A row of two battery cells must be kept pressed lightly against a stop, although the row's length varies by some tenths of a millimetre. This part does the pressing, at the far end. One per pack.

Datum: the cells' axis, at the outer face of the last metal tab. The tab is 11 mm wide and reaches 5 mm above the axis. The housing's end wall is 3.8 mm away. Three ribs on it, 3.5 mm apart and about 1 mm wide, have their crests 2.05 to 2.15 mm away.

The row goes in sideways, so the part must first pass the wall freely and is then pressed by the ribs' sloping ends. It must not slip off the tab while that happens. Warm air, 35 °C, for years.

Foam gives a soft push over a long travel, which suits a row of uncertain length. I take flame-retardant foam tape, adhesive on one face, so it stays on the tab while the other face slides up the ribs.

At 3 mm thick it passes the wall, 3.8 mm away, without touching. Under the ribs it is squeezed to 2.05 to 2.15 mm, which is 28 to 32%. That is enough to keep pressing when a row comes out short, and well short of crushing it.

It is 10 mm square. It reaches the tab's upper end, 5 mm from the axis, and covers all three ribs. The corners are rounded to 1.2 mm, and it is die-cut from sheet.

The part in CadQuery (millimetres):

```python
"""End pad."""

import cadquery as cq

LABEL_R = 1.2
PAD_T = 3
FOAM_W = 10
length = FOAM_W
width = FOAM_W
thickness = PAD_T

result = (
    cq.Workplane("XY")
    .rect(length, width)
    .extrude(thickness)
    .edges("|Z")
    .fillet(LABEL_R)
)
```
